- Houses the cable entry behind a robot's base and carries the fixed end stop of its turning axis.
- Datum: joint face to the base; x outward, y across, z up from the floor.
- Base: M8 threads at y ±66, z 54 and 188; Ø10 dowels at y ±68, z 164, standing out 12 mm; cable window y ±55, z 62 to 170. Its foot lies below z 24.
- Connector panel: 178 × 192 mm, z 29 to 221, gasket face at x 81.2; six M4 screws at y ±83, z 48, 125 and 202. Two Ø61 connector bodies reach inside at y ±42, z 88.
- Stop block: 60 × 40 mm foot on z 223, centred at x 50; M10 screws at x 29 and 71, reaching 18 mm in; Ø10 dowel between them.
- An M5 earth screw inside.
- A runaway pushes the block with 25 kN along y at z 265.
- Dust and splashes; 400 a year.

The stop decides the walls. The top is about 20 mm thick under the block, so that its M10 screws find their full 18 mm of thread. The side walls are about 12.5 mm at the panel, with the M4 threads in their middle.

A356 is sand-cast, then milled on the joint, panel and stop faces. Hollow and window both open toward the panel, so the casting needs no core.

The blow is left to the two dowels. Each takes 12.5 kN sideways and 25 × 101 / 136 = 18.6 kN from the tilting, together 22 kN. On 12 mm of Ø10 pin that is about 190 MPa, high for this alloy; the four M8 screws' friction relieves it, and a stop test must confirm it. The holes are 10.1 mm and held to a position of Ø0.05, so that both pins share the load. The block's own dowel has no partner: all 25 kN on 12 mm of its hole in the top is about 208 MPa, less what the two M10 screws hold by friction, so the stop test must prove that hole too.

The model, in build123d:

```python
"""Connector box."""

import math
from functools import cache
from typing import NamedTuple
from build123d import *

SHOULDER_X, SHOULDER_Z = 120, 560  # axis 2, forward of axis 1 and above the floor
ARM_LENGTH = 825  # axis 2 to axis 3
WRIST_X = 915  # axis 3 to the wrist centre, along axis 4
X, Y, Z = Vector(1, 0, 0), Vector(0, 1, 0), Vector(0, 0, 1)
DRAFT = 1.5
STOCK = 3
LEAD = 0.8  # lead-in of a bored seat
PRESS = 0.02
SLOT_PLAY, SLOT_TRAVEL, PIN_PLAY = 0.04, 2, 0.1  # a dowel's play across a slot (E8), its travel along it, and its play in an eased hole
PITCH = {3: 0.5, 4: 0.7, 5: 0.8, 6: 1, 8: 1.25, 10: 1.5, 12: 1.75}
CLEARANCE = {3: 3.4, 4: 4.5, 5: 5.5, 6: 6.6, 8: 9, 10: 11, 12: 13.5}
HEAD = {3: (5.5, 2.5), 4: (7, 3), 5: (8.5, 4), 6: (10, 5), 8: (13, 6), 10: (16, 8), 12: (18, 10)}  # ISO 4762: head, key
GROOVE_WIDTH = 3
GROOVE_DEPTH = 1.5
GASKET = 0.8
ZERO_PIN, WRIST_ZERO_PIN = 6, 4


def seat(point, way, across=None):
    """A place at point whose z looks along way."""
    return Plane(point, x_dir=across or (Y if abs(way.X) > 0.9 else X), z_dir=way).location


def point_in(place, point):
    return (place * Pos(point)).position


def way_in(place, way):
    return point_in(place, way) - place.position


def circle_of(pcd, angles, z=0):
    """Points on a bolt circle about z."""
    return [Vector(pcd / 2, 0, z).rotate(Axis.Z, a) for a in angles]


def evenly(count, first=0):
    return [first + 360 * k / count for k in range(count)]


class Cut(NamedTuple):
    """A machined feature. Its mouths lie at spots, way looks out of the metal, and stock is what may stand above the mouths.
    kind: face (open all round) and flat (between walls), whose size is length, width and corner radius; slot, whose size is length and width;
    seat (bored, with a lead-in), recess, groove (size: its inside), back (faced from behind), drill, ream, tap."""

    kind: str
    name: str
    spots: list
    way: Vector
    size: float
    depth: float = 0
    stock: float = 0
    cored: float = 0  # the hole that is there before
    pitch: float = 0
    along: Vector = None  # the length of a slot, or of a flat that lies askew

    def on(self, place):
        return self._replace(spots=[point_in(place, p) for p in self.spots], way=way_in(place, self.way), along=self.along and way_in(place, self.along))

    @property
    def drilled(self):
        """Diameter and full depth of the drill that goes first."""
        if self.kind == "tap":
            return round(self.size - self.pitch + 0.01, 1), self.depth + 2.5 * self.pitch
        return (round(self.size - 0.2, 1), self.depth + 1) if self.kind == "ream" else (self.size, self.depth)

    def room(self):
        """What it takes away, about z."""
        if self.kind in ("face", "flat"):
            length, width, corner = self.size
            return Solid.extrude(oblong(-length / 2, length / 2, -width / 2, width / 2, corner), Z * self.stock)
        if self.kind == "slot":
            with BuildSketch(mode=Mode.PRIVATE) as mouth:
                SlotOverall(*self.size)
            return Solid.extrude(mouth.face(), Z * -self.depth)
        r, top, floor = self.size / 2, self.stock + 0.01 * (self.kind != "back"), -self.depth
        if self.kind == "groove":
            half = [(r, top), (r + GROOVE_WIDTH, top), (r + GROOVE_WIDTH, -GROOVE_DEPTH), (r, -GROOVE_DEPTH)]
        elif self.kind == "seat":
            half = [(0, top), (r + LEAD, top), (r + LEAD, 0), (r, -LEAD), (r, floor), (0, floor)]
        elif self.kind in ("recess", "back"):
            half = [(0, top), (r, top), (r, floor), (0, floor)]
        else:
            d, deep = self.drilled
            step = [(r, floor), (d / 2, floor)] if self.kind != "drill" else []
            half = [(0, top), (r, top), *step, (d / 2, -deep), (0, -deep - d / 2 * math.tan(math.radians(20)))]
        return Solid.revolve(Face(Wire.make_polygon([(a, 0, b) for a, b in half])), 360, Axis.Z)


class Bolts(NamedTuple):
    """Screws whose threads begin at spots; the heads lie grip further along way."""

    spots: list
    way: Vector
    d: int
    length: int
    grip: float
    standard: str = "ISO4762"

    def on(self, place):
        return self._replace(spots=[point_in(place, p) for p in self.spots], way=way_in(place, self.way))

    @property
    def heads(self):
        return [p + self.way * self.grip for p in self.spots]

    def tapped(self, name, through=0):
        depth = through + 2 * PITCH[self.d] if through else math.ceil(self.length - self.grip + 1.5 * PITCH[self.d])
        return Cut("tap", name, self.spots, self.way, self.d, depth, pitch=PITCH[self.d])

    def cleared(self, name, from_joint=0):
        """from_joint: drilled from the joint face, so much deeper than the grip."""
        if from_joint:
            return Cut("drill", name, self.spots, -self.way, CLEARANCE[self.d], self.grip + from_joint)
        return Cut("drill", name, self.heads, self.way, CLEARANCE[self.d], self.grip + 0.5)

    def sunk(self, name, stock):
        return Cut("recess", name, self.heads, self.way, math.ceil(HEAD[self.d][0] + 1), 0, stock)

    def threads(self):
        """The tapped holes of a bought unit."""
        depth = self.tapped("").depth
        return [{"male": False, "d": self.d, "pitch": PITCH[self.d], "from": p, "to": p - self.way * depth} for p in self.spots]


class Pins(NamedTuple):
    """Dowels whose middles lie at spots in a joint face: pressed into the piece behind it, and a close fit in the one that way looks to."""

    spots: list
    way: Vector
    d: int
    length: int
    hardened: bool = False  # ISO 8734, seated in holes from an undersize dowel reamer; the others are ISO 2338

    def on(self, place):
        return self._replace(spots=[point_in(place, p) for p in self.spots], way=way_in(place, self.way))

    def seated(self, name, through=0):
        return Cut("ream", name, self.spots, self.way, self.d - PRESS / 2 if self.hardened else self.d, through + 1 if through else self.length / 2 + 1)

    def entered(self, name, through=0):
        return self.seated(name, through)._replace(way=-self.way, size=self.d)

    def eased(self, name, through=0):
        return self.entered(name, through)._replace(size=self.d + PIN_PLAY)

    def slotted(self, name, centre=None):
        """A slot for the last dowel. It points at what centres the joint, a pilot on z or another dowel, so that its flanks only clock it."""
        spot, width = self.spots[-1], self.d + SLOT_PLAY
        return Cut("slot", name, [spot], -self.way, (width + SLOT_TRAVEL, width), self.length / 2 + 1, along=(spot - (centre or Z * spot.Z)).normalized())


def machine(cuts):
    """Takes these features out of the part that is being built."""
    for cut in cuts:
        room = cut.room()
        add([room.moved(seat(p, cut.way, cut.along)) for p in cut.spots], mode=Mode.SUBTRACT)


def outline(corners):
    """A flat face from corners (x, y, radius), anticlockwise."""
    face = Face(Wire.make_polygon([(x, y, 0) for x, y, _ in corners]))
    for x, y, radius in corners:
        if radius:
            face = face.fillet_2d(radius, [face.vertices().sort_by_distance((x, y, 0))[0]])
    return face


def corners_of(x0, x1, y0, y1, radius):
    return [(x0, y0, radius), (x1, y0, radius), (x1, y1, radius), (x0, y1, radius)]


def oblong(*sizes):
    return outline(corners_of(*sizes))


def drawn(face, plane, amount, edge=0, draft=DRAFT):
    """A cast boss or pocket: face drawn out of plane with draft, its far edge rounded."""
    face, way = plane * face, plane.z_dir * math.copysign(1, amount)
    boss = Solid.extrude_taper(face if face.normal_at().dot(way) > 0 else -face, way * abs(amount), draft)
    return boss.fillet(edge, boss.faces().sort_by(Axis((0, 0, 0), way))[-1].edges()) if edge else boss


def polar(radius, angle, aside=0):
    """A point at radius and angle, moved aside the way the angle grows."""
    return Vector(radius, aside).rotate(Axis.Z, angle)


def about_y(radius, angle, y=0):
    """A point at radius and angle in the side view at y."""
    return Vector(radius, y, 0).rotate(Axis.Y, -angle)


DRUM_Z = 222
BASE_BACK = 100
BOX_Y, BOX_BOTTOM, BOX_END, BOX_FLANGE, BOX_WALL = 90, 28, 182, 12, 17
BOX_WINDOW = (-55, 55, 62, 170, 14)  # y and z of the cable window
SHEET, PANEL_THICK = 3, 4
BOX_LEDGE = (34, 42, 48)  # on its near side: bottom, top, length
STOP_X = 150
STOP_WIDTH = 40
STOP_HEIGHT = 42
BOX_AT, PANEL_AT = Pos(BASE_BACK, 0, 0), seat((BOX_END, 0, 0), X)
STOP_AT = Pos(STOP_X, 0, DRUM_Z + 1)
BOX_BOLTS = Bolts([Vector(0, y, z) for y in (-66, 66) for z in (54, 188)], X, 8, 25, BOX_FLANGE)
PANEL_BOLTS = Bolts([Vector(y, z, -GASKET) for y in (-83, 83) for z in (48, 125, 202)], Z, 4, 12, PANEL_THICK + GASKET, "ISO7380")
STOP_BOLTS = Bolts([Vector(x, 0, 0) for x in (-21, 21)], Z, 10, 60, STOP_HEIGHT)  # the dog's finger passes between their heads
BOX_PINS = Pins([Vector(0, y, 164) for y in (-68, 68)], X, 10, 24, hardened=True)  # these and the block's take the blow of the stop
STOP_PINS = Pins([Vector()], Z, 10, 24, hardened=True)
CLIP_FOOT = 2
CLIP_BAND = 2.5
LOOM_D = 20
CLIP_BOLTS = Bolts([Vector()], Z, 5, 10, CLIP_FOOT)
HOLDER_X = (-44, -LOOM_D / 2 - CLIP_BAND)
HOLDER_Y = (-8, 28)
HOLDER_BOLTS = Bolts([Vector(HOLDER_X[0] + 6, y, 0) for y in (-1, 21)], Z, 5, 12, SHEET)
EARTH_AT = seat((BOX_FLANGE, 0, 187), X, -Z)  # in the box
LUG_THICK, LOCK_WASHER = 1, 1.2
EARTH_BOLTS = Bolts([Vector()], Z, 5, 10, LUG_THICK + LOCK_WASHER)
MOTOR_2_Y = -5
ZERO_2_R = 106
ZERO_2_ANGLE = 106


class Cycloid(NamedTuple):
    """A two-stage cycloidal reducer about z: the case's flange seats on z = 0, the output looks up."""

    flange_d: int
    flange: int
    body_d: int
    body: int
    output_d: int
    output: int
    gear_d: int
    gear: int  # end of the input gear
    motor: int  # the motor's flange


RV2 = Cycloid(189, 16, 160, 42, 138, 48, 38, 24, -39)
RV3 = Cycloid(159, 14, 133, 34, 112, 40, 34, 26, -37)
RV2_AT = seat((SHOULDER_X, MOTOR_2_Y + RV2.motor, SHOULDER_Z), -Y, -Z)
ARM_NEAR = -70
ARM_FAR = -150
ARM_WALL = 9
ARM_HOLES = (305, 570)
ARM_WEB = 14
CAP_ROOM = 32
CAP_ROOM_D = 116
ARM_BOSS_Y = ARM_FAR + ARM_WALL + 4  # seats of the harness's clips and of the earth lug, behind the core holes
ARM_CLIPS = [seat((x + 10, ARM_BOSS_Y, 9), Y, Z) for x in ARM_HOLES]
ARM_EARTH_AT = seat((ARM_HOLES[0] - 10, ARM_BOSS_Y, 9), Y, -X)
MOTOR_3_Y = -5
RV3_AT = seat((0, MOTOR_3_Y + RV3.motor, 0), -Y, Z)
OUTPUT_AT = [seat((0, RV2_AT.position.Y - RV2.output, 0), -Y), seat((ARM_LENGTH, RV3_AT.position.Y - RV3.output, 0), -Y)]  # in the upper arm
CAP_AT = [place * Pos(0, 0, ARM_WEB + CAP_ROOM) for place in OUTPUT_AT]
CAP_D = 140
CAP_SHEET = 2
OUTPUT_PCD = 90
OUTPUT_BOLTS = [Bolts(circle_of(OUTPUT_PCD, evenly(count, 15)), Z, 12, 35, ARM_WEB + SHEET) for count in (12, 6)]
OUTPUT_PINS = [Pins(circle_of(120, [0]), Z, 8, 16), Pins(circle_of(OUTPUT_PCD, [45]), Z, 8, 16)]
CAP_BOLTS = Bolts(circle_of(130, evenly(6, 30)), Z, 5, 10, CAP_SHEET, "ISO7380")
ZERO_3_R = 89
BELT_PITCH = 3
PULLEY_TEETH = 30
BELT_TEETH = {4: 82, 5: 212, 6: 148}
MOTOR_PLATE, MOTOR_PLATE_THICK, SLOT = (-35, 35, -46, 46, 9), 5, 12  # 6 mm of slack, where belt 4 needs 4.3 to ride over a flange


def belt_span(teeth, first, second):
    """The distance between two pulleys under a belt of so many teeth."""
    r1, r2, span = first * BELT_PITCH / math.tau, second * BELT_PITCH / math.tau, teeth * BELT_PITCH / 4
    for _ in range(20):
        lean = math.asin((r1 - r2) / span)
        span = (teeth * BELT_PITCH - math.pi * (r1 + r2) - 2 * lean * (r1 - r2)) / (2 * math.cos(lean))
    return span


MOTOR_PLATE_SPOTS = [(x, y) for x in (-2, 22) for y in (-38, 38)]
MOTOR_56_BOLTS = Bolts([Vector(x, y, 0) for x, y in MOTOR_PLATE_SPOTS], Z, 4, 12, MOTOR_PLATE_THICK)
SEAM_X = 558
SEAM_HIGH = 61
TIP_R = 57
FORK_Y = 56
FORK_WEB = 14
EAR_Y = 74
EAR_Z = 30
GAP_Y = 45
FORK_BORE = 68
FORK_SIDE = 14
SW5_FLANGE = 6
SIDE_AT = [seat((WRIST_X, FORK_Y, 0), Y), seat((WRIST_X, -FORK_Y, 0), -Y)]  # the fork's near and far face, at axis 5
CARTRIDGE_AT, SW5_AT = SIDE_AT
MOTOR_5_AT = SW5_AT * Pos(-belt_span(BELT_TEETH[5], PULLEY_TEETH, PULLEY_TEETH), 0, -MOTOR_PLATE_THICK) * Rot(0, 0, 180)
MOTOR_6_AT = CARTRIDGE_AT * Pos(-belt_span(BELT_TEETH[6], PULLEY_TEETH, PULLEY_TEETH), 0, -MOTOR_PLATE_THICK) * Rot(0, 0, 180)
FORK_HOLDER_AT = seat(X * SEAM_X, -X, Z) * Pos(0, -sum(HOLDER_Y) / 2)  # on the fork's joint face, inside the tube's mouth
FORK_EARTH_AT, LEAD_CLIP_AT = seat((786, -FORK_Y, 27), -Y, -X), seat((734, -FORK_Y, 40), -Y, Z)  # the earth lug and its lead's clip under the far cover
ZERO_5_R, ZERO_5_BEND = 51.5, 45  # through the far prong, under its cover, into the nose
COVER_INSET = 5.5


def fork_high(x):
    """Half the height of fork and covers, x from axis 5."""
    return TIP_R + (SEAM_HIGH - TIP_R) * x / (SEAM_X - WRIST_X)


FORK_BOLTS = Bolts([Vector(SEAM_X, y, z) for y in (-65, 65) for z in (-18, 18)], X, 8, 30, FORK_WEB)
CHEEK_BOLTS = Bolts(circle_of(79, evenly(8, 22.5)), Z, 4, 16, SW5_FLANGE)
COVER_BOLTS = Bolts([Vector(x, s * (fork_high(x) - COVER_INSET), 0) for x in range(-344, 5, 87) for s in (-1, 1)] + [Vector(TIP_R - COVER_INSET, 0, 0)], Z, 4, 16, 7)
COVER_END_BOLTS = Bolts([Vector(SEAM_X + FORK_WEB / 2 - WRIST_X, 0, EAR_Y - FORK_Y)], Z, 4, 16, 7)
FORK_PINS = Pins([Vector(SEAM_X, s * 42, s * 44) for s in (-1, 1)], X, 6, 16)
BOX_DEEP = BOX_END - BASE_BACK


@cache
def box_skin():
    parting = Plane.YZ.offset(-STOCK)
    with BuildPart() as box:
        add(drawn(oblong(-BOX_Y - 1, BOX_Y + 1, BOX_BOTTOM - 1, DRUM_Z + 1, 12), parting, BOX_DEEP + 2 * STOCK, draft=1))
        add(drawn(oblong(-STOP_WIDTH / 2 - 2, STOP_WIDTH / 2 + 2, DRUM_Z - 8, DRUM_Z + 6, 3), parting, BOX_DEEP + 2 * STOCK, draft=1))  # pad of the stop
        add(drawn(oblong(-BOX_Y - 4, 4 - BOX_Y, *BOX_LEDGE[:2], 2), parting, BOX_LEDGE[2], draft=1))
        add(drawn(oblong(BOX_WALL - BOX_Y - 4, BOX_Y + 4 - BOX_WALL, BOX_BOTTOM + BOX_WALL - 4, DRUM_Z - 18, 8), Plane.YZ.offset(BOX_DEEP + STOCK), BOX_FLANGE + 2 - BOX_DEEP - STOCK, 3), mode=Mode.SUBTRACT)
        y0, y1, z0, z1, corner = BOX_WINDOW
        add(drawn(oblong(y0, y1, z0, z1, corner), Plane.YZ.offset(BOX_FLANGE + 4), -BOX_FLANGE - 10), mode=Mode.SUBTRACT)
    return box.part


BOX_MIDDLE = (BOX_BOTTOM + DRUM_Z) / 2
BOX_CUTS = [
    Cut("face", "joint face", [Z * BOX_MIDDLE], -X, (2 * BOX_Y + 40, 240, 40), stock=STOCK),
    Cut("face", "panel face", [Vector(BOX_DEEP - GASKET, 0, BOX_MIDDLE)], X, (2 * BOX_Y + 40, 240, 40), stock=STOCK + GASKET),
    BOX_BOLTS.sunk("box screws", 5),
    BOX_BOLTS.cleared("box screws", 3),
    BOX_PINS.eased("dowels", BOX_FLANGE + 2),
    Cut("recess", "earth terminal", [EARTH_AT.position], X, 22, 0, 5),
    EARTH_BOLTS.on(seat(Z * EARTH_AT.position.Z, -X)).tapped("earth terminal", BOX_FLANGE),
    PANEL_BOLTS.on(BOX_AT.inverse() * PANEL_AT).tapped("panel"),
    Cut("face", "stop pad", [Vector(BOX_DEEP / 2, 0, DRUM_Z + 1)], Z, (BOX_DEEP + 80, 80, 40), stock=5),
    STOP_BOLTS.on(BOX_AT.inverse() * STOP_AT).tapped("stop", 22),
    STOP_PINS.on(BOX_AT.inverse() * STOP_AT).seated("dowel of the stop"),
]
ARM_CUTS = [
    Cut("ream", "zero of axis 2", [about_y(ZERO_2_R, ZERO_2_ANGLE, ARM_NEAR)], Y, ZERO_PIN, 36),
    Cut("ream", "zero of axis 3", [Vector(ARM_LENGTH - ZERO_3_R, ARM_NEAR, 0)], Y, ZERO_PIN, 10),
    Cut("recess", "clips and earth terminal", [place.position for place in (*ARM_CLIPS, ARM_EARTH_AT)], Y, 20, 0, 3),
    *[CLIP_BOLTS.on(place).tapped("harness clip", ARM_BOSS_Y - ARM_FAR) for place in ARM_CLIPS],
    EARTH_BOLTS.on(ARM_EARTH_AT).tapped("earth terminal", ARM_BOSS_Y - ARM_FAR),
    Cut("tap", "pad under the pointer", [Vector(x, ARM_NEAR + 1.5, -57) for x in (147, 163)], Y, 4, 6, pitch=PITCH[4]),
]
for place, cap, reducer, bolts, pins in zip(OUTPUT_AT, CAP_AT, (RV2, RV3), OUTPUT_BOLTS, OUTPUT_PINS):
    step = reducer.output - reducer.body - 2
    ARM_CUTS += [
        Cut("recess", "room for the reducer's case", [place.position + Y * step], Y, reducer.body_d + 6, 0, ARM_NEAR - place.position.Y - step + 0.5, cored=reducer.output_d - 10),
        Cut("seat", "reducer's output", [place.position + Y * step], Y, reducer.output_d, step),
        Cut("recess", "seat of the cap", [cap.position], -Y, CAP_D + 4, 0, 6, cored=CAP_ROOM_D),
        Cut("recess", "web", [place.position - Y * ARM_WEB], -Y, CAP_ROOM_D - 2, 0, 2.5),
        bolts.on(place).cleared("reducer's output", 0.5),
        pins.slotted("dowel").on(place),
        Cut("tap", "grease port", [place.position - Y * ARM_WEB], -Y, 10, ARM_WEB + 2, pitch=1),
        CAP_BOLTS.on(cap).tapped("cap"),
    ]
FORK_CUTS = [
    Cut("face", "joint face", [X * SEAM_X], -X, (2 * EAR_Y + 30, 2 * SEAM_HIGH + 30, 40), stock=5),
    FORK_BOLTS.cleared("fork screws", STOCK + 1),
    FORK_PINS.entered("first dowel")._replace(spots=FORK_PINS.spots[:1]),
    FORK_PINS.slotted("second dowel", FORK_PINS.spots[0]),
    HOLDER_BOLTS.on(FORK_HOLDER_AT).tapped("clip bracket", FORK_WEB),
    EARTH_BOLTS.on(FORK_EARTH_AT).tapped("earth terminal"),
    CLIP_BOLTS.on(LEAD_CLIP_AT).tapped("clip of the earth lead", FORK_SIDE),
    Cut("ream", "zero of axis 5", [point_in(SW5_AT, polar(ZERO_5_R, -ZERO_5_BEND))], -Y, WRIST_ZERO_PIN, FORK_Y - GAP_Y + 1),
]
for place, motor in zip(SIDE_AT, (MOTOR_6_AT, MOTOR_5_AT)):
    way, ear, tip = way_in(place, Z), SEAM_X + FORK_WEB, WRIST_X + TIP_R + 15
    FORK_CUTS += [
        Cut("flat", "front of the ear", [X * (ear + 11) + way * (FORK_Y + 4)], way, (22, 2 * EAR_Z + 30, 10), stock=EAR_Y - FORK_Y),
        Cut("flat", "side", [X * (ear + tip) / 2 + way * FORK_Y], way, (tip - ear, 2 * SEAM_HIGH + 22, 10), stock=4.5),
        Cut("flat", "beside the ear", [Vector(SEAM_X + 8, 0, s * (EAR_Z + 22)) + way * FORK_Y for s in (-1, 1)], way, (50, 44, 10), stock=EAR_Y - FORK_Y + 4),
        Cut("face", "ear", [X * (SEAM_X + FORK_WEB / 2) + way * EAR_Y], way, (30, 2 * EAR_Z + 20, 10), stock=4),
        Cut("seat", "axis 5", [place.position], way, FORK_BORE, FORK_Y - GAP_Y + 1),
        CHEEK_BOLTS.on(place).tapped("axis 5", FORK_Y - GAP_Y),
        Cut("flat", "pocket of the motor plate", [motor.position], way, (2 * MOTOR_PLATE[1] + SLOT + 1, 2 * MOTOR_PLATE[3] + 1, 8), stock=MOTOR_PLATE_THICK),
        MOTOR_56_BOLTS.on(motor).tapped("motor plate", FORK_SIDE - MOTOR_PLATE_THICK),
        COVER_BOLTS.on(place).tapped("cover", FORK_Y - GAP_Y),
        COVER_END_BOLTS.on(place).tapped("cover"),
    ]

with BuildPart() as box:
    add(box_skin())
    machine(BOX_CUTS)

result = box.part
```
